Each drive wheel of a 133 kg driverless indoor vehicle has an aluminium rim, 128 mm across and 34 mm wide, on an axle 77.5 mm above the floor, and needs a running surface. Measured from its inboard end, where a 132 mm flange closes it, the rim has two grooves 4 mm wide and 1.5 mm deep that start at 16 and 26 mm, its outboard edge has a 1 mm chamfer, and its inboard edge one of 0.5 mm. The surface carries up to 255 N, passes 9 N m of braking, should grip smooth concrete with a friction of about 0.7, and scrubs whenever the vehicle turns on the spot; the yearly need is 100.

Grip on smooth concrete points to natural rubber. I mould it straight onto the primed rim, so no separate tyre can creep. Braking loads the bond with 9,000/64 = 141 N over π × 128 × 34 = 13,700 mm², about 0.01 MPa.

The axle height sets the outside at 155 mm, which leaves 13.5 mm of rubber. Two inner ribs fill the rim's grooves and lock the tyre sideways when it scrubs.

It is 35 mm wide. It starts flush against the inboard flange and runs 1 mm past the outboard end, filling the chamfer there, so the metal edge is covered. Both outer shoulders are rounded to 4 mm, because a sharp rubber edge would tear in turns on the spot. The friction value has to be tested on the customer's floor.

The model, in CadQuery:

```python
"""Tyre. Vulcanised on the rim, whose inboard end is at z = 6; z runs outboard along the axle."""

import cadquery as cq

LEAD_IN = 0.5
WHEEL_D, HUB_D, HUB_FROM, HUB_TO, HUB_EDGE, TYRE_TO, TYRE_EDGE = 155, 128, 6, 40, 1, 41, 4
TYRE_KEYS, TYRE_KEY_W, TYRE_KEY_D = (22, 32), 4, 125  # grooves in the rim that the rubber fills
TYRE_IN = [
    (HUB_D / 2 - LEAD_IN, HUB_FROM),
    (HUB_D / 2, HUB_FROM + LEAD_IN),
    (HUB_D / 2, HUB_TO - HUB_EDGE),
    (HUB_D / 2 - HUB_EDGE, HUB_TO),
    (HUB_D / 2 - HUB_EDGE, TYRE_TO),
]


def tyre_keys(z):
    return (
        cq.Workplane("XY", origin=(0, 0, z))
        .circle(HUB_D / 2 + 1)
        .circle(TYRE_KEY_D / 2)
        .extrude(TYRE_KEY_W)
    )


inside = (
    cq.Workplane("XZ")
    .polyline([(0, HUB_FROM), *TYRE_IN, (0, TYRE_TO)])
    .close()
    .revolve(360, (0, 0, 0), (0, 1, 0))
)

tyre = (
    cq.Workplane("XY", origin=(0, 0, HUB_FROM))
    .circle(WHEEL_D / 2)
    .extrude(TYRE_TO - HUB_FROM)
    .edges("%CIRCLE")
    .fillet(TYRE_EDGE)
    .cut(inside)
)
for z in TYRE_KEYS:
    tyre = tyre.union(tyre_keys(z))

result = tyre
```
